This part carries the 25 mm sprocket shaft of an underwater crawler (40 a year), closes the front of its dry motor can against 0.4 MPa, and bolts to a track plate through a 70 mm hole with six M6 on an 88 mm circle. From the plate's seat, with plus toward the sprocket, 25 x 52 x 15 bearings sit at 32 to 47 and -15 to 0 mm against a shaft collar of 31 mm, a 47 x 12 mm seal faces the water, the sprocket's hub turns from 65 mm on, a 55 mm coupling turns on the shaft's rear end and beyond it, from -23 to -82 mm, and a gearhead plate with a 63.95 mm pilot and four M5 on a 75 mm circle seats at -91. The can starts at -20 and is 101.6 mm outside, with a 95 mm mouth 14.5 mm deep that takes four radial M5 at 7.5 mm, then a 92 mm seal bore from 19 to 39 mm; the bearings carry up to 1 kN and the gearhead reacts 50 Nm.

Bearings, seal, can and gearhead must share one axis, so one piece of 6061-T6 bar, turned and anodised, holds them all.

Both bearings sit in one 52 mm bore. A shoulder stops the outer one, and a circlip behind the inner one takes the water's push on the shaft, 0.4 · 491 = 196 N. The nose is 62 mm long and stays 3 mm clear of the hub. A 20 mm flange of 101.6 mm takes the plate's screws on its front.

Behind it, a 94.8 mm pilot carries the can's radial screws, and a 91.9 mm land carries two 3.5 mm O-rings. The rings slide through the wider mouth and never touch a screw hole. The barrel runs on to -91 with a 64 mm bore, which clears the coupling. Its 11 mm wall leaves 3 mm on either side of the gearhead screws.

The model, in build123d:

```python
"""Bearing housing."""

from build123d import *

PITCH = {3: 0.5, 4: 0.7, 5: 0.8, 6: 1, 8: 1.25, 10: 1.5, 12: 1.75}
GROOVE = {3.5: (4.8, 2.8), 2.5: (3.3, 2)}  # O-ring cord: groove width, depth below the bore
SEAL_PLAY = 0.1  # H8/f7 spigots
END_SCREW = 7.5
PILOT_L = 14
SEAL_GROOVES = (24, 32)
SPIGOT_L = 38
LEAD_IN = 0.5
NOSE_D, NOSE_L, POD_D, POD_FLANGE_T, POD_PCD = 70, 62, 101.6, 20, 88
CAN_BORE = 92
CAN_MOUTH = 95
BARREL_D, BARREL_BORE, BARREL_END = 86, 64, -91
BEARING_D = 52
BEARING_W = 15
COLLAR_L = 32
SEAL_D, SEAL_L, CLIP_D, CLIP_T = 47, 12, 55, 2  # circlip DIN 472 52 x 2
GEAR_PLATE_PCD = 75
FLIP = Rot(180, 0, 0)
FROM_TOP = (Align.CENTER, Align.CENTER, Align.MAX)


def circle(pcd, z, count, start=0, down=False):
    return [Rot(0, 0, start + 360 * k / count) * Pos(pcd / 2, 0, z) * (FLIP if down else Pos()) for k in range(count)]


def radial(d, z, count, start=0):
    return [Rot(0, 0, start + 360 * k / count) * Pos(d / 2, 0, z) * Rot(0, 90, 0) for k in range(count)]


def each(frames, places):
    return [frame * place for frame in frames for place in places]


def sunk(places, depth):
    return each(places, [Pos(0, 0, -depth)])


def holes(places, d, depth):
    with Locations(*sunk(places, -0.2)):
        Cylinder(d / 2, depth + 0.2, align=FROM_TOP, mode=Mode.SUBTRACT)


def tapped(places, m, depth):
    """Blind threads, drilled three pitches deeper."""
    holes(places, m, depth)
    holes(places, round(m - PITCH[m], 1), depth + 3 * PITCH[m])


def outline(plane, points, radius=0):
    """A polygon; a third number rounds that corner, else radius does."""
    with BuildSketch() as sketch:
        Polygon(*[p[:2] for p in points], align=None)
        for x, y, *own in points:
            if r := own[0] if own else radius:
                fillet(sketch.vertices().sort_by_distance((x, y, 0))[0], r)
    return plane * sketch.sketch


def section(*points):
    """Half a round piece as (diameter, z); a third number chamfers that corner."""
    corners, out = [Vector(p[0] / 2, p[1]) for p in points], []
    for k, (corner, point) in enumerate(zip(corners, points)):
        near = (corners[k - 1], corners[(k + 1) % len(corners)])
        out += [corner + (n - corner).normalized() * point[2] for n in near] if len(point) > 2 else [corner]
    return outline(Plane.XZ, [(p.X, p.Y) for p in out])


def ring_groove(bore, z, cord):
    """An O-ring groove in a spigot, centred on z."""
    width, depth = GROOVE[cord]
    revolve(section((bore - 2 * depth, z - width / 2), (bore, z - width / 2), (bore, z + width / 2), (bore - 2 * depth, z + width / 2)), Axis.Z, mode=Mode.SUBTRACT)


def spigot(bore, mouth, z=0):
    """From the flange's back at z downward: the pilot that takes the screws, then the land that carries the O-rings."""
    pilot, land = mouth - 2 * SEAL_PLAY, bore - SEAL_PLAY
    return [(pilot, z), (pilot, z - PILOT_L, LEAD_IN), (land, z - PILOT_L), (land, z - SPIGOT_L, 1)]


def end_screws(d, z=0):
    return radial(d, z - END_SCREW, 4, 45)


def finish_spigot(bore, mouth, z=0):
    for depth in SEAL_GROOVES:
        ring_groove(bore, z - depth, 3.5)
    tapped(end_screws(mouth - 2 * SEAL_PLAY, z), 5, 9)


nose, flange, shoulder, clip = NOSE_D - 0.05, -POD_FLANGE_T, COLLAR_L + BEARING_W, -BEARING_W
outside = [(nose, NOSE_L, 1), (nose, 0), (POD_D, 0, LEAD_IN), (POD_D, flange, LEAD_IN), *spigot(CAN_BORE, CAN_MOUTH, flange), (BARREL_D, flange - SPIGOT_L), (BARREL_D, BARREL_END, LEAD_IN)]
inside = [(BARREL_BORE, BARREL_END, LEAD_IN), (BARREL_BORE, clip - 7), (BEARING_D, clip - 7, 1), (BEARING_D, clip - CLIP_T - 0.15), (CLIP_D, clip - CLIP_T - 0.15), (CLIP_D, clip), (BEARING_D, clip),
          (BEARING_D, shoulder), (BEARING_D - 8, shoulder), (BEARING_D - 8, NOSE_L - SEAL_L), (SEAL_D, NOSE_L - SEAL_L), (SEAL_D, NOSE_L, LEAD_IN)]
with BuildPart() as housing:
    revolve(section(*outside, *inside), Axis.Z)
    finish_spigot(CAN_BORE, CAN_MOUTH, flange)
    tapped(circle(POD_PCD, 0, 6), 6, 11)
    tapped(circle(GEAR_PLATE_PCD, BARREL_END, 4, down=True), 5, 10)

result = housing.part
```
